A toothed belt turns round a pulley at each end of a linear module. This part carries that pulley's bearings. The datum is the middle of the lower edge of the face that meets the track; y runs outward, z up.
- The track is 50 mm wide, with M4 threads 10 mm deep at x ±19, z 34.5 and x 0, z 5.5. Two 3 mm dowels stand out 5 mm at x ±21.5, z 21.5.
- The pulley's axis runs across at y 30, z 33. The pulley is 28.4 mm wide and 28 mm in diameter over its flanges.
- A bearing plate on each side has a 34.96 mm spigot, 6.5 mm long, and four M4 screws on a 36 mm square.
- An end cover takes M4 screws on 38 x 52 mm, centred at z 31.
- Rubber stops with 3.5 mm stems plug into the inner face at x ±19, z 57.
- The belt pulls the pulley toward the track with 600 N.
- 3,000 a year, used in card dust.

The cover screws, track screws and rubber stops all point along the module, so an extruded 6063-T6 section supplies their ports. It is sawn to 55 mm; the cross bores, head recesses and threads are then machined.

The section is 50 x 62 mm round a 34 x 56 mm room, wide enough for the 28.4 mm pulley. The 8 mm side walls hold the whole 6.5 mm spigot and give the bearing plate's screws their thread. Both 35 mm bores are cut in line in one set-up, because the two bearings share a shaft.

The upper two track screws would cross those bores, so their heads sit deep, on 7.5 mm of metal beside the track. An M4 head then ends 1 mm short of the bore. The dowels take up the position, with 0.02 mm of clearance in this part. The upper cover ports run right through at 3.3 mm, so their inner ends grip the rubber stems without another hole.

The part in CadQuery (millimetres):

```python
"""End housing."""

import cadquery as cq

LEAD_IN = 0.5
PITCH = {3: 0.5, 4: 0.7, 5: 0.8, 6: 1.0}
CLEAR = {3: 3.4, 4: 4.5, 5: 5.5, 6: 6.6}
COUNTERBORE = {3: 6, 4: 7.6, 5: 10}
RAIL_W = 50
ROD_Z = 44
SWITCH_SLOT_Z = 28
RAIL_PORTS = [(-19, 34.5), (19, 34.5), (0, 5.5)]
DOWELS = [(-21.5, 21.5), (21.5, 21.5)]
DOWEL_FREE = 3.02
DOWEL_DEPTH = 5.5
HOUSING_L, HOUSING_H, HOUSING_R = 55, 62, 4
HOUSING_ROOM = (34, 56)
HOUSING_BORE, HOUSING_GRIP, HOUSING_THREAD = 35, 7.5, 9.5
HOUSING_LINES = (8, 10, 12)
LINE_W = 0.8
AXLE_Y, AXLE_Z = 30, 33  # the pulley's axis, from the profile's end and underside
COVER_SCREWS = (38, 52)
PLATE_SCREWS = 36
SIDES = (-1, 1)


def corners(across, along):
    return [(i * across / 2, j * along / 2) for i in SIDES for j in SIDES]


def drilled_hole(diameter, depth, x, z):
    return (
        cq.Workplane("XY", origin=(x, 0, z))
        .polyline([(0, 0), (diameter / 2, 0), (diameter / 2, depth), (0, depth + 0.3 * diameter)])
        .close()
        .revolve(360, (0, 0), (0, 1))
    )


def side_holes():
    """The pulley's bore, with the chamfer at its mouth, and the plate's screw holes."""
    inner, outer, radius = 10, RAIL_W / 2, HOUSING_BORE / 2
    bore = (
        cq.Workplane("XY", origin=(0, AXLE_Y, AXLE_Z))
        .polyline([
            (inner, 0),
            (inner, radius),
            (outer - LEAD_IN, radius),
            (outer, radius + LEAD_IN),
            (outer, 0),
        ])
        .close()
        .revolve(360, (0, 0), (1, 0))
    )
    screws = (
        cq.Workplane("YZ", origin=(inner, AXLE_Y, AXLE_Z))
        .pushPoints(corners(PLATE_SCREWS, PLATE_SCREWS))
        .circle(2)
        .extrude(outer - inner)
    )
    return bore.union(screws)


cover_ports = [(x, HOUSING_H / 2 + z) for x, z in corners(*COVER_SCREWS)]
lines = [(s * x, HOUSING_H) for s in SIDES for x in HOUSING_LINES]
slots = [(s * RAIL_W / 2, z) for s in SIDES for z in (SWITCH_SLOT_Z, ROD_Z)]

# drawn on the cover's end, looking out along +Y; depths run towards the rail
housing = (
    cq.Workplane("XZ", origin=(0, HOUSING_L, 0))
    .moveTo(0, HOUSING_H / 2)
    .rect(RAIL_W, HOUSING_H)
    .extrude(HOUSING_L)
    .edges("|Y")
    .fillet(HOUSING_R)
    .moveTo(0, HOUSING_H / 2)
    .rect(*HOUSING_ROOM)
    .cutBlind(HOUSING_L)
    .pushPoints(RAIL_PORTS)
    .circle(5)
    .extrude(HOUSING_L)
    .pushPoints(cover_ports)
    .circle(3.8)
    .extrude(HOUSING_L)
    .pushPoints(cover_ports)
    .circle((4 - PITCH[4]) / 2)
    .cutBlind(HOUSING_L)
    .pushPoints(RAIL_PORTS)
    .circle(CLEAR[4] / 2)
    .cutBlind(HOUSING_L)
    .pushPoints(lines)
    .rect(LINE_W, LINE_W)
    .cutBlind(HOUSING_L)
    .pushPoints(slots)
    .rect(2, 3.5)
    .cutBlind(HOUSING_L)
    .pushPoints(RAIL_PORTS)
    .circle(COUNTERBORE[4] / 2)
    .cutBlind(HOUSING_L - HOUSING_GRIP)
    .pushPoints(cover_ports)
    .circle(2)
    .cutBlind(HOUSING_THREAD)
)

side = side_holes()
housing = housing.cut(side).cut(side.mirror("YZ"))

for x, z in DOWELS:
    housing = housing.cut(drilled_hole(DOWEL_FREE, DOWEL_DEPTH, x, z))

result = housing
```
